Design the lower body half of a small camera quadcopter. Sizes are in mm from the rotors' midpoint: x across, y to the tail, z up from the floor.

- Upper shell: meets it at z 24, y −68 to 80, 36 to 43 wide, with 1.3 pilot holes at (±18.3, −45.5), (±18.2, −24), (±16.3, 52).
- Battery: 27.6 × 15.4, slides in from the tail to y −22, underside at z 19.4. A hard landing presses it down with 10 N. Its latch, 10.4 wide, reaches 1.1 below it and hooks behind the tail wall at y 78.
- Its plug hangs from above, down to z 24.8: flanges 13.4 × 1.4, front face at y −26.3.
- Camera pivots: 4.2 pins at y −56.5, z 27, beside a 26.4 slot. Lugs on the camera's sides need a stop under each pivot, 3° past level and past straight down. The tilt spring's leg points down at (19.4, −53.7) to z 19.5 and pushes toward the tail.
- Servo: x −3.6 to 12.8, 8.2 long, 16.2 high, top at z 31.1, centred on y −33. Its clamp sits at z 22 on two 1.4 screws, at (11, −39.8) and (11, −26.2).
- Video board: 23.4 × 37, underside z 15.5, front y −14, with 1.4 screws at (9.3, −11.2) and (−9.3, 20.2).
- Downward camera: 8 square, at y 32.
- Two lamps shine down through 4.4 diffusers at (±8.3, 4).
- Motor leads enter the sides near y ±15, in webs 4.3 wide.

Stay above z 10. Dry use; 100,000 a year.

Most of this part is seats for other things, so it is one ABS injection moulding with a 1.2 mm wall, and the seats open upward or downward for a straight pull.

The battery runs on two rails at x ±12.4, unbroken from y 75.5 to the bulkhead. As drawn they start 2.9 mm inside the tail wall, and their ends stand 0.25 mm above its sill at z 19.1, so a battery put in nose down can catch on them. Before the mould is cut, the rails must run on to the tail wall at z 19.1 and rise to z 19.35 between y 76 and 74. Side walls stand 0.3 mm off the battery at their top edges. The bulkhead at y −22 stops it. A pocket in front of that holds the plug's flanges with 0.05 mm of play, so pushing and pulling the battery loads the shell and not the plug's solder joints.

The pivots lie in half-round seats of 4.4 mm that the upper shell closes. Ribs cradle the servo. Six screws enter from below through 3.6 mm counterbores up to z 18, which lets 10 mm screws reach 4 mm past the seam. Notches in the rim pass the motor leads, and guard ribs keep these off the battery. Six slots open the floor under the video board.

The model, in CadQuery:

```python
"""Belly shell."""

import cadquery as cq
from math import radians, tan

WALL, RIB = 1.2, 1
DRAFT = 1
BOSS_DRAFT = 0.5
PLAY = 0.25
ROTOR_X, ROTOR_Y = 64, 47.5
CORNERS = [(-1, -1), (1, -1), (1, 1), (-1, 1)]  # front left, front right, rear right, rear left, as seen facing the nose
STRUT_ANGLE = 144
CHANNEL_W = 2.3
LEAD_WEB_Z, LEAD_WEB_END = 20.6, 60  # underside of the motor leads' webs, and their end, from the rotor's axis
SEAM_Z, NOSE_Y, TAIL_Y = 24, -68, 80
NOSE_LEAN, TAIL_LEAN, CHEEK_FLAT = 16, 5, 16.4
UPPER_ROWS = [
    (-72, 21.0, 20.9, 30.5, 16.2, 35.0),
    (-58, 21.2, 21.1, 34.5, 16.3, 40.6),
    (-44, 21.4, 21.3, 36.0, 16.5, 44.5),
    (-30, 21.6, 21.5, 35.5, 16.8, 46.4),
    (-16, 20.5, 20.4, 34.0, 17.0, 46.8),
    (-2, 19.6, 19.5, 34.0, 17.2, 46.8),
    (12, 19.6, 19.5, 34.5, 17.3, 46.8),
    (26, 19.7, 19.6, 35.0, 17.1, 46.7),
    (40, 19.6, 19.5, 34.5, 16.7, 46.2),
    (54, 19.3, 19.2, 33.5, 16.2, 45.2),
    (68, 18.7, 18.6, 32.5, 15.5, 43.7),
    (82, 17.8, 17.7, 31.5, 14.7, 41.8),
]
BELLY_Z = 12
BELLY_HEIGHTS = [15.6, 13.6, 12.2, 12, 12, 12, 12, 12, 12.4, 14.3, 16.2, 16.7]  # the shallow tail keeps the centre of mass forward
BELLY_BEVEL = (3.6, 4.2)
LOWER_ROWS = [(y, w, w - 0.2, z + BELLY_BEVEL[1], w - BELLY_BEVEL[0], z) for (y, w, *_), z in zip(UPPER_ROWS, BELLY_HEIGHTS)]
EDGE_R = 1.8
SLOT_HALF, SLOT_Y, SLOT_R = 13.2, -43, 1.5  # camera slot
SHELL_SCREW = dict(clear=2, boss=3.9, bore=3.6)
SMALL_SCREW = dict(pilot=1.1, boss=3.2)
SHELL_SCREWS = [(18.3, -45.5), (18.2, -24), (16.3, 52)]  # and mirrored
SHELL_SCREW_Z = 18
TILT_Y = -56.5
TILT_Z = 27
CAM_W = 23.6
TRUNNION_D = 4.2
TRUNNION_PLAY = 0.2
SADDLE_W = 7
STOP_W = 1.6
STOP_GAP = 0.4
STOP_R = (9.5, 8.3)
SERVO_Y, SERVO_X, SERVO_W, SERVO_H = -33, (-3.6, 12.8), 8.2, 16.2
SERVO_TOP = TILT_Z + SERVO_W / 2
CRANK_X = 14.75
CRANK_HUB = 1.55
CRANK_T = 1.2
DRUM_L = 2.2
SPRING_WIRE = 0.3
SPRING_R = 2.8
SPRING_LEGS = (7.5, 5.8)
SPRING_X = CRANK_X + CRANK_HUB + CRANK_T + DRUM_L - 0.3  # of its fixed leg, which points down
CLAMP_X = 11
CLAMP_Z = 22
CLAMP_REACH = 6.8
CLAMP_SCREWS = [(CLAMP_X, SERVO_Y + side * CLAMP_REACH) for side in (-1, 1)]
PACK_W = 27.6
PACK_H = 15.4
PACK_FRONT = -22
PACK_Z = 19.4
PACK_PLAY = 0.3
PACK_SEAM, PACK_TOP = PACK_Z + PACK_H / 2, PACK_Z + PACK_H
JACK_W = 11
JACK_H = 5.4
POWER_PLUG_L, PLUG_FLANGE, PLUG_PLAY, POCKET_TOP = 4, (13.4, 1.4), 0.05, 31
POWER_PLUG_Y = PACK_FRONT - PACK_PLAY - POWER_PLUG_L / 2
RAIL_X, GUIDE_ROWS, TUNNEL_Z, GUARD_Z, GUARD_Y = 12.4, (5, 8, 10), 22, PACK_TOP + 1, (6, 17)
SLIT_X, SLIT_W = -10.4, 2.4  # in the bulkhead, for the video board's leads
VIDEO = dict(z=15.5, screws=[(9.3, -11.2), (-9.3, 20.2)])
LAMPS, DIFFUSER_D, BELLY_PAD_Z = [(-8.3, 4), (8.3, 4)], 4.4, BELLY_Z + 1.35
FLOW_Y, FLOW_SIZE, FLOW_LENS_D = 32, (8, 4), 5
VENTS, VENT_SIZE = [(x, y) for x in (-3, 0, 3) for y in (-4, 11)], (10, 1.5)


def both_sides(points):
    return [(side * x, y) for x, y in points for side in (1, -1)]


def joined(parts):
    whole = cq.Workplane()
    for part in parts:
        whole = whole.union(part)
    return whole


def post(at, d, z0, z1, draft=BOSS_DRAFT):
    """A round boss or core pin from z0 to z1: d across at its tip z1, thicker toward its root."""
    height = abs(z1 - z0)
    root = d / 2 + height * tan(radians(draft))
    base, way = cq.Vector(*at, z0), cq.Vector(0, 0, 1 if z1 > z0 else -1)
    if draft:
        return cq.Workplane(obj=cq.Solid.makeCone(root, d / 2, height, base, way))
    return cq.Workplane(obj=cq.Solid.makeCylinder(d / 2, height, base, way))


def rib(x0, x1, y0, y1, z0, z1, draft=BOSS_DRAFT):
    """A rib or rectangular core from z0 to z1, of the given plan at its tip z1."""
    grow = abs(z1 - z0) * tan(radians(draft))
    width, depth = abs(x1 - x0), abs(y1 - y0)
    return (
        cq.Workplane(origin=((x0 + x1) / 2, (y0 + y1) / 2, z0))
        .rect(width + 2 * grow, depth + 2 * grow)
        .workplane(offset=z1 - z0)
        .rect(width, depth)
        .loft(ruled=True)
    )


def hull_section(row, wall):
    """The fuselage's cross section below the seam, set in by wall."""
    y, seam, foot, foot_z, flat, flat_z = row
    line = [cq.Vector(seam, SEAM_Z), cq.Vector(foot, foot_z), cq.Vector(flat, flat_z), cq.Vector(0, flat_z)]
    inward = [cq.Vector((b - a).y, -(b - a).x).normalized() for a, b in zip(line, line[1:])]
    knees = [p + (m + n) * (wall / (1 + m.dot(n))) for p, m, n in zip(line[1:], inward, inward[1:])]
    right = [(seam - wall, SEAM_Z + (1 + wall) / 2)] + [(p.x, p.y) for p in knees]
    outline = [(x, y, z) for x, z in right] + [(-x, y, z) for x, z in right[::-1]]
    section = cq.Face.makeFromWires(cq.Wire.makePolygon([cq.Vector(*p) for p in outline], close=True))
    return section.fillet2D(EDGE_R - wall, [v for v in section.Vertices() if v.Z < SEAM_Z]).outerWire()


def camera_slot(wall=0):
    """The gap between the cheeks."""
    lean = tan(radians(DRAFT))
    half, back = SLOT_HALF + wall - lean, SLOT_Y + wall - lean
    return (
        rib(-half, half, NOSE_Y - 6, back, SEAM_Z - 26, SEAM_Z + 1, DRAFT)
        .edges()
        .filter(lambda e: e.Center().y > back - 1 and e.BoundingBox().zlen > 1)
        .fillet(SLOT_R + wall)
    )


def hull(wall=0):
    """The lower half of the fuselage; with wall, the room inside it."""
    nose, tail = tan(radians(NOSE_LEAN)), tan(radians(TAIL_LEAN))
    knee_h, knee_r = 7.4, 3
    knee_y, knee_z = NOSE_Y + nose * knee_h + 0.6, SEAM_Z - knee_h - 2
    # nose and tail, seen from the side
    side_view = cq.Workplane("YZ").polyline([
        (knee_y, knee_z),
        (knee_y + 30 - (knee_h + 2), SEAM_Z - 30),
        (TAIL_Y - 30 * tail, SEAM_Z - 30),
        (TAIL_Y + 4 * tail, SEAM_Z + 4),
        (NOSE_Y - 4 * nose, SEAM_Z + 4),
    ]).close()
    if wall:
        side_view = side_view.offset2D(-wall)
    profile = (
        side_view.extrude(30, both=True)
        .edges(cq.selectors.NearestToPointSelector((0, knee_y, knee_z)))
        .fillet(knee_r - wall)
    )
    body = cq.Workplane(obj=cq.Solid.makeLoft([hull_section(row, wall) for row in LOWER_ROWS])).intersect(profile)
    for side in (1, -1):  # the bevel runs on down the cheeks
        normal = cq.Vector(side, -1, -nose).normalized()
        plane = cq.Plane(cq.Vector(side * CHEEK_FLAT, NOSE_Y, SEAM_Z) - normal * wall, normal=normal)
        body = body.cut(cq.Workplane(plane).rect(200, 200).extrude(40))
    above = cq.Workplane(origin=(0, 0, SEAM_Z + wall / 2)).rect(100, 200).extrude(10)
    return body.cut(above).cut(camera_slot(wall))


def wall_boss(at, d, z0, z1, toward):
    """A screw boss, d across at its tip z1, that runs out into the wall in the direction toward."""
    root = d + 2 * abs(z1 - z0) * tan(radians(BOSS_DRAFT))
    return (
        cq.Workplane(origin=(*at, z0))
        .transformed(rotate=(0, 0, toward))
        .center(3, 0)
        .slot2D(root + 6, root)
        .workplane(offset=z1 - z0)
        .slot2D(d + 6, d)
        .loft(ruled=True)
    )


def outward(at):
    return 0 if at[0] > 0 else 180


def trunnion_seat():
    return (
        cq.Workplane("YZ", origin=(0, TILT_Y, TILT_Z))
        .circle((TRUNNION_D + TRUNNION_PLAY) / 2)
        .extrude(SLOT_HALF + WALL + 0.5, both=True)
    )


def battery_mouth():
    """The notch in the tail wall"""
    half = PACK_W / 2 + PACK_PLAY - 0.1
    return rib(-half, half, TAIL_Y - 4, TAIL_Y + 3, SEAM_Z + 1, PACK_SEAM - (PACK_H / 2 + PACK_PLAY), DRAFT)


def lead_notches():
    """Where the webs of the four motor leads pass the belly's wall."""
    half = CHANNEL_W / 2 + RIB + PLAY
    notch = rib(LEAD_WEB_END - 11, LEAD_WEB_END + 1, -half, half, SEAM_Z + 1, LEAD_WEB_Z - PLAY, DRAFT)
    inside = cq.Workplane().box(2 * 17, 200, 100)
    notches = []
    for sx, sy in CORNERS:
        angle = -sy * (STRUT_ANGLE if sx > 0 else 180 - STRUT_ANGLE)
        placed = notch.rotate((0, 0, 0), (0, 0, 1), angle).translate((sx * ROTOR_X, sy * ROTOR_Y, 0))
        notches.append(placed.cut(inside))
    return notches


def pilot(at, screw, z0, z1):
    """The pilot hole of a thread-forming screw, with its lead-in at z0."""
    way = 1 if z1 > z0 else -1
    return post(at, screw["pilot"], z0, z1, 0).union(post(at, screw["pilot"], z0 - way * 0.05, z0 + way * 0.25, 45))


def plug_pocket(floor):
    """The bulkhead that stops the battery, and in it the pocket whose slots take the push and pull on the plug's flanges."""
    flange, thick, front = PLUG_FLANGE[0] / 2 + PLUG_PLAY, PLUG_FLANGE[1] + 2 * PLUG_PLAY, POWER_PLUG_Y - POWER_PLUG_L / 2 - PLUG_PLAY
    stop, side = PACK_FRONT - 0.08, PACK_W / 2 + PACK_PLAY + RIB
    ease = (PACK_SEAM - JACK_H / 2 - floor) * tan(radians(BOSS_DRAFT))  # the slots' draft, from the plug's foot down
    return (
        rib(-flange - 1.1, flange + 1.1, front - 1.1, stop, floor, POCKET_TOP)
        .union(rib(-side, side, stop - RIB, stop, floor, POCKET_TOP))
        .cut(rib(ease - flange, flange - ease, front + ease, front + thick - ease, POCKET_TOP + 1, floor))
        .cut(rib(-JACK_W / 2 - 0.1, JACK_W / 2 + 0.1, front + 0.5, stop + 1, POCKET_TOP + 1, floor))
        .cut(rib(-flange + 0.1, flange - 0.1, front + thick + 1.3, stop + 1, POCKET_TOP + 1, floor))
        .cut(rib(SLIT_X - SLIT_W / 2, SLIT_X + SLIT_W / 2, stop - 2, stop + 1, POCKET_TOP + 1, floor))
    )


def stop_pads():
    """Under the trunnions, on the cheeks' inner faces: the camera's lugs meet them at both ends of its travel."""
    rear = TILT_Y - STOP_GAP
    return [rib(side * (CAM_W / 2 + 0.4), side * (SLOT_HALF + WALL / 2), rear - STOP_W + 0.1, rear - 0.1, SEAM_Z, TILT_Z - STOP_R[0], DRAFT) for side in (1, -1)]


def make_belly_shell():
    floor, rail_top, servo_foot = BELLY_Z - 2, PACK_Z - 0.05, SERVO_TOP - SERVO_H
    side_x, servo_front, servo_rear = PACK_W / 2 + PACK_PLAY, SERVO_Y - SERVO_W / 2 - 0.1, SERVO_Y + SERVO_W / 2 + 0.1
    guard_x = side_x + (GUARD_Z - TUNNEL_Z) * tan(radians(BOSS_DRAFT))
    pocket, saddle, spring_y = FLOW_SIZE[0] / 2 + 0.1, SADDLE_W / 2 - 0.15, TILT_Y + SPRING_R + SPRING_WIRE / 2 + 0.02
    plug_front = POWER_PLUG_Y - POWER_PLUG_L / 2
    guides = [(side, *UPPER_ROWS[k][:2]) for k in GUIDE_ROWS for side in (1, -1)]

    fittings = []
    for at in both_sides(SHELL_SCREWS):
        fittings.append(wall_boss(at, SHELL_SCREW["bore"] + 1.8, floor, SHELL_SCREW_Z + WALL - 0.1, outward(at)))
        fittings.append(wall_boss(at, SHELL_SCREW["boss"], SHELL_SCREW_Z, SEAM_Z + 1, outward(at)))
    # the battery's tunnel, tied to the shell: walls from the mouth to the bulkhead, and rails that start 4.5 short of the tail
    fittings += [rib(x - RIB / 2, x + RIB / 2, PACK_FRONT - 0.5, TAIL_Y - 4.5, floor, rail_top) for x in (RAIL_X, -RAIL_X)]
    fittings += [rib(side * side_x, side * (side_x + RIB), PACK_FRONT - 0.5, TAIL_Y, floor, TUNNEL_Z) for side in (1, -1)]
    fittings += [rib(side * (side_x + 0.4), side * 25, y - 0.55, y + 0.55, floor, SEAM_Z + 1) for side, y, _ in guides]
    fittings += [rib(side * (side_x + 0.4), side * SHELL_SCREWS[1][0], PACK_FRONT - 1.6, PACK_FRONT - 0.4, floor, SHELL_SCREW_Z) for side in (1, -1)]
    # servo cradle, with the ribs that brace the plug's pocket, and the seat of the spring's leg
    for x in (SERVO_X[0] + 2.5, CLAMP_X):
        cradle = rib(x - RIB / 2, x + RIB / 2, SLOT_Y, plug_front - 0.5 if x < 0 else PACK_FRONT - 0.5, floor, CLAMP_Z - 2)
        fittings.append(cradle.cut(rib(x - 2, x + 2, servo_front, servo_rear, SEAM_Z, servo_foot - 0.2)))
    fittings.append(rib(-PLUG_FLANGE[0] / 2 - RIB, -PLUG_FLANGE[0] / 2, SLOT_Y, plug_front - 0.5, floor, servo_foot + 2))
    fittings += [rib(x, x + RIB, SERVO_Y - 2, SERVO_Y + 2, floor, servo_foot + 2) for x in (SERVO_X[0] - RIB - 0.1, SERVO_X[1] + 0.1)]
    fittings += [wall_boss(CLAMP_SCREWS[0], SMALL_SCREW["boss"], floor, CLAMP_Z, -90), post(CLAMP_SCREWS[1], SMALL_SCREW["boss"], floor, CLAMP_Z)]
    fittings.append(rib(SPRING_X - 2, 25, spring_y, spring_y + RIB, floor, TILT_Z - SPRING_LEGS[0] + 1.5))
    # video board, diffusers and lower camera
    fittings += [post((side * x, y), SMALL_SCREW["boss"] if side > 0 else 1.6, floor, VIDEO["z"]) for x, y in VIDEO["screws"] for side in (1, -1)]
    fittings += [post(at, DIFFUSER_D + 2.4, floor, BELLY_PAD_Z) for at in LAMPS]
    wall = rib(-pocket - 1.1, pocket + 1.1, FLOW_Y - pocket - 1.1, FLOW_Y + pocket + 1.1, floor, BELLY_PAD_Z + 2.2)
    fittings.append(wall.cut(rib(-pocket, pocket, FLOW_Y - pocket, FLOW_Y + pocket, SEAM_Z, BELLY_PAD_Z)))

    # guards that keep the motor leads from the battery, tabs that locate the upper shell, saddles that carry the camera's trunnions
    uprights = [plug_pocket(BELLY_Z + WALL / 2)]
    uprights += [rib(sx * guard_x, sx * (guard_x + RIB), *[sy * y for y in GUARD_Y], BELLY_Z + WALL / 2, GUARD_Z) for sx, sy in CORNERS]
    uprights += [rib(side * (side_x + 0.55), side * (half - WALL - 0.2), y - 0.5, y + 0.5, SEAM_Z, SEAM_Z + 1.6, DRAFT) for side, y, half in guides]
    uprights += [rib(side * (SLOT_HALF + 0.1), side * (SLOT_HALF + WALL - 0.1), TILT_Y - saddle, TILT_Y + saddle, SEAM_Z, TILT_Z - 0.1, DRAFT) for side in (1, -1)]
    uprights += stop_pads()

    openings = [post(at, SHELL_SCREW["bore"], floor, SHELL_SCREW_Z) for at in both_sides(SHELL_SCREWS)]
    openings += [post(at, SHELL_SCREW["clear"], SHELL_SCREW_Z - 1, SEAM_Z + 1) for at in both_sides(SHELL_SCREWS)]
    openings += [pilot(at, SMALL_SCREW, CLAMP_Z, CLAMP_Z - 5) for at in CLAMP_SCREWS]
    openings += [pilot(at, SMALL_SCREW, VIDEO["z"], floor) for at in VIDEO["screws"]]
    openings += [post(at, DIFFUSER_D + 0.15, floor, VIDEO["z"], 0) for at in LAMPS]
    openings.append(post((0, FLOW_Y), FLOW_LENS_D + 0.5, floor, VIDEO["z"], 0))
    openings.append(cq.Workplane(origin=(0, 0, floor)).pushPoints(VENTS).slot2D(*VENT_SIZE, 90).extrude(4))
    openings += [*lead_notches(), battery_mouth()]

    room = hull(WALL).cut(joined(fittings))
    return (
        hull()
        .cut(room)
        .union(joined(uprights).cut(trunnion_seat()))
        .cut(joined(openings))
    )


result = make_belly_shell()
```
